We need a plain bearing for the rear roller of a pool robot, one at each end, so 160,000 a year.

Its seat is a 31 mm bore in an ABS side wall. With the outer face of that boss as datum, the bore runs about 13 mm inward and narrows by half a degree a side, from 30.98 mm at the datum to 30.75 mm. A 25.2 mm slot opens it to the rear, because the roller is put in sideways first and the bearing is then slid on from outside, over the journal.

The acetal journal measures 23.9 mm at 20 mm inside the datum and tapers to 23.5 mm at 2 mm outside. The roller's flange turns 23.6 mm inside. The wheel's hub turns 2.4 mm outside, and may touch.

Load is up to 124 N at 58 rpm, 276 N at stall. It runs in pool water with fine grit, never greased.

Since the roller goes in through the slot, the bearing must lock it there. A sleeve that fills the 31 mm bore cannot pass the 25.2 mm slot, so once it is pushed in, the roller is held.

I mould it in acetal. A 30 mm tube carries twelve ribs that reach about 31.07 mm and taper with the bore; they are drawn to crush by 0.09 mm on the diameter. Ordinary moulding scatter, about 0.1 mm on each part, can use that up, so at the first samples the ribs must be raised until the smallest bearing still grips in the widest seat. A loose bearing would still lock the roller, but could turn in its seat and wear it. A 36 mm flange, 2.1 mm thick, stops it on the boss. The wheel's hub passes 0.3 mm outside, so the bearing cannot creep out.

The sleeve is 19.6 mm long. At 124 N the pressure is 124 / (24 x 19.6) = 0.26 MPa, at a rubbing speed of 0.07 m/s, which is light duty. The bore narrows outward by half a degree like the journal, and leaves about 0.5 mm of play for grit.

Acetal on acetal wears faster than unlike plastics, so life in gritty water needs a test. The bearing is cheap and comes out from the side.

The model, in OpenSCAD:

```openscad
// Rear bushing.

$fn = 96;

DRAFT = 0.7;
LEAD = 0.6;  // lead-in of bores, spigots and shafts
REAR_JOURNAL = 24;
REAR_BUSH_D = 31;
REAR_BOSS_END = 165.6;

d = REAR_BUSH_D;
tube = REAR_BUSH_D - 1;
flange = REAR_BUSH_D + 5;
flange_top = 2.1;
bore = REAR_JOURNAL + 0.4;
length = REAR_BOSS_END - 146;
ribs = 12;
rib_w = 2.4;
round_draft = 0.5;  // of the tube, the rib crests and the bore
eps = 0.5;

// How far a round face at round_draft moves in over a height h.
function taper(h) = h * tan(round_draft);

// The tube and its flange.
module body() {
    rotate_extrude()
        polygon([
            [0, -length],
            [tube / 2 - taper(length), -length],
            [tube / 2, 0],
            [flange / 2, 0],
            [flange / 2, flange_top],
            [0, flange_top]
        ]);
}

// A rib along the tube, narrower toward the tube's end.
module rib() {
    top = rib_w / 2;
    end = top - (length + eps) * tan(DRAFT);
    translate([tube / 2 - 1, 0, 0])
        rotate([90, 0, 90])
            linear_extrude((d - tube) / 2 + 2)
                polygon([[-end, -length], [end, -length], [top, eps], [-top, eps]]);
}

// The cone that the crests of the ribs lie on.
module crests() {
    crest = (d + 0.07) / 2;
    translate([0, 0, 2 - length])
        cylinder(h = length - 2 + 2 * eps,
                 r1 = crest - taper(length - 2),
                 r2 = crest + taper(2 * eps));
}

// What the lead-in takes from a spigot d whose end looks down.
module chamfer_ring(d, end) {
    rotate_extrude()
        polygon([
            [d / 2 - LEAD - eps, end - eps],
            [d / 2 + eps, end - eps],
            [d / 2 + eps, end + LEAD + eps]
        ]);
}

// The countersink of a bore d whose mouth looks down.
module lead_in(d, mouth) {
    translate([0, 0, mouth - eps])
        cylinder(h = LEAD + 2 * eps, r1 = d / 2 + LEAD + eps, r2 = d / 2 - eps);
}

difference() {
    union() {
        body();
        intersection() {
            crests();
            union()
                for (k = [0 : ribs - 1])
                    rotate([0, 0, 360 * k / ribs]) rib();
        }
    }
    chamfer_ring(tube, -length);
    translate([0, 0, -length - 1])
        cylinder(h = length + 4, r1 = bore / 2, r2 = bore / 2 - taper(length + 4));
    lead_in(bore - 0.2, -length);
}
```
